Please design the rod-end head of a hydraulic cylinder on a ship's deck: 140 mm bore, 110 mm rod, up to 250 bar, salt spray.

Datum is the barrel flange's end face, with z toward the rod end and the oil port at 0°.

- Barrel flange: 230 mm across, twelve M12 screws on a 204 mm circle. The head must centre and seal in the bore.
- Seal gland: sits at z = 140, six M10 screws on a 162 mm circle, one of them at 0°.
- Guide bush: 130 mm outside, from z = 86 into the gland.
- Port block: centred at z = 70, with a 44 mm face seal and four M10 screws, 56 mm apart across and 48 mm along. Flow is 350 L/min.
- Piston sleeve: tapers from 115.58 to 115.74 mm and enters over the last 115 mm of stroke. It coasts in at up to 1 m/s with 7 t behind it, and the head must brake it.
- Two M20 lifting eyes at z = 70, at 60° and 240°.

We need 36 a year.

The head has to centre, seal, guide and brake about one axis, so it is turned from S355 bar and then milled. A 34 mm spigot of 139.94 mm enters the barrel and carries an O-ring groove with room for a back-up ring.

Braking happens on a land of 116 mm bore, only 20 mm long. The sleeve closes its gap from 0.42 to 0.26 mm on diameter. Behind the land the bore opens to 124 mm, so oil reaches the 30 mm port freely. Stopping 7 t from 1 m/s takes out 3.5 kJ: over 115 mm that is 30 kN on average, or 62 bar on the 4 880 mm² round the sleeve. The peak is higher, and comes once the sleeve fills the land, still at about 0.85 m/s: 4.1 L/s through a gap of 0.2 mm a side is 57 m/s, which takes about 150 bar in warm oil of 40 mPa s. That brakes with 73 kN, or 1.1 g, and stays under 250 bar.

A flat 108 mm from the axis gives the port block 79 mm of width to seal on. The M12 holes start 15° off the port: one at 0° would reach 102 + 6 = 108 mm and touch the flat.

I allow for the piston pressing on the head at the end of its stroke with 250 bar on the full bore: 25 MPa × 15 394 mm² = 385 kN, or 32 kN a screw. Hoop stress at the flat is about 50 MPa. The eyes' holes end 9 mm short of the bore.

The part in CadQuery (millimetres):

```python
"""Cylinder head."""

from math import cos, radians, sin, tan
import cadquery as cq


def polar(radius, angle):
    return radius * cos(radians(angle)), radius * sin(radians(angle))


def circle_of(pcd, count, start=0):
    return [polar(pcd / 2, start + 360 * k / count) for k in range(count)]


def corners(a, b):
    return [(i * a / 2, j * b / 2) for i in (-1, 1) for j in (-1, 1)]


NX = (-1, 0, 0)
PZ = (0, 0, 1)
NZ = (0, 0, -1)
COARSE = {10: 1.5, 12: 1.75, 20: 2.5}
POINT_SLOPE = 20  # carbide drill


def flat_bottomed(at, along, d, depth):
    """Cutter for a flat-bottomed hole."""
    return cq.Workplane(cq.Plane(origin=at, normal=along)).circle(d / 2).extrude(depth)


def tapped(at, along, size, length, depth=0):
    """Cutter for a tapped hole: the thread at its major diameter, the blind end with the drill's point."""
    pitch = COARSE[size]
    core = round(size - pitch, 1) / 2
    depth = depth or length + 3 * pitch
    point = core * tan(radians(POINT_SLOPE))
    outline = [(0, 0), (size / 2, 0), (size / 2, length), (core, length), (core, depth), (0, depth + point)]
    cutter = cq.Workplane("XZ").polyline(outline).close().revolve(360, (0, 0, 0), (0, 1, 0))
    place = cq.Location(cq.Plane(origin=at, normal=along))
    return cq.Workplane(obj=cutter.val().moved(place))


BORE = 140
ROD_D = 110
HEAD_D = 230
HEAD_SPIGOT_L = 34
SPIGOT_D = BORE - 0.06
HEAD_L = 140
FLANGE_SCREWS, GLAND_SCREWS = circle_of(204, 12, 15), circle_of(162, 6)
CORD_DEPTH = 2.3
CORD_GROOVE = 4
SPIGOT_GROOVE_D = BORE - 2 * CORD_DEPTH
SPIGOT_LAND, BACK_UP_T = 7, 1.5  # from the flange to the groove, and the back-up ring on that side
HEAD_FLAT = 108
SPOT_R = 112
SPOT_D = 42
HEAD_CUSHION_BORE = ROD_D + 6
HEAD_LAND, HEAD_ROOM = 20, ROD_D + 14  # the short land that throttles, and the room from there to the port
GUIDE_D = ROD_D + 20
GUIDE_Z = 86
PORT_TURN = 30
HEAD_PORT_Z = 70
EDGE, BORE_EDGE = 1, 0.5  # lead-in chamfers, outside and inside
LINE_D = 30
BLOCK_SCREWS = corners(56, 48)


def spot_faced(angle, z, size, length, depth=0):
    """A tapped hole under a spot face on the round of a cylinder head."""
    inward = (*polar(-1, angle), 0)
    return [
        flat_bottomed((*polar(HEAD_D / 2, angle), z), inward, SPOT_D, HEAD_D / 2 - SPOT_R),
        tapped((*polar(SPOT_R, angle), z), inward, size, length, depth),
    ]


HEAD_EYES = (90 - PORT_TURN, 270 - PORT_TURN)
LIFT_THREAD, LIFT_THREAD_L = 20, 30  # the lifting eyes' thread, and its length
HEAD_HOLES = [
    *(tapped((x, y, 0), PZ, 12, 24) for x, y in FLANGE_SCREWS),
    *(tapped((x, y, HEAD_L), NZ, 10, 20) for x, y in GLAND_SCREWS),
    *(tapped((HEAD_FLAT, y, HEAD_PORT_Z + z), NX, 10, 18) for y, z in BLOCK_SCREWS),
    flat_bottomed((HEAD_FLAT, 0, HEAD_PORT_Z), NX, LINE_D, HEAD_FLAT - ROD_D / 2 + 1),
    *(hole for angle in HEAD_EYES for hole in spot_faced(angle, HEAD_PORT_Z, LIFT_THREAD, LIFT_THREAD_L + 4, depth=LIFT_THREAD_L + 8)),
]

# half section as (radius, z): up the outside, then down the bore
groove_start, groove_end = -SPIGOT_LAND - BACK_UP_T - CORD_GROOVE, -SPIGOT_LAND
room_start = HEAD_LAND - HEAD_SPIGOT_L
HALF_SECTION = [
    (SPIGOT_D / 2 - EDGE, -HEAD_SPIGOT_L),
    (SPIGOT_D / 2, -HEAD_SPIGOT_L + EDGE),
    (SPIGOT_D / 2, groove_start),
    (SPIGOT_GROOVE_D / 2, groove_start),
    (SPIGOT_GROOVE_D / 2, groove_end),
    (SPIGOT_D / 2, groove_end),
    (SPIGOT_D / 2, 0),
    (HEAD_D / 2 - EDGE, 0),
    (HEAD_D / 2, EDGE),
    (HEAD_D / 2, HEAD_L - EDGE),
    (HEAD_D / 2 - EDGE, HEAD_L),
    (GUIDE_D / 2 + BORE_EDGE, HEAD_L),
    (GUIDE_D / 2, HEAD_L - BORE_EDGE),
    (GUIDE_D / 2, GUIDE_Z),
    (HEAD_ROOM / 2 + BORE_EDGE, GUIDE_Z),
    (HEAD_ROOM / 2, GUIDE_Z - BORE_EDGE),
    (HEAD_ROOM / 2, room_start),
    (HEAD_CUSHION_BORE / 2, room_start),
    (HEAD_CUSHION_BORE / 2, -HEAD_SPIGOT_L + BORE_EDGE),
    (HEAD_CUSHION_BORE / 2 + BORE_EDGE, -HEAD_SPIGOT_L),
]

head = cq.Workplane("XZ").polyline(HALF_SECTION).close().revolve(360, (0, 0, 0), (0, 1, 0))

# flat for the port block
head = head.cut(
    cq.Workplane("YZ", origin=(HEAD_FLAT, 0, 0)).rect(2 * HEAD_D, 4 * HEAD_L).extrude(HEAD_D)
)

for hole in HEAD_HOLES:
    head = head.cut(hole)

result = head
```
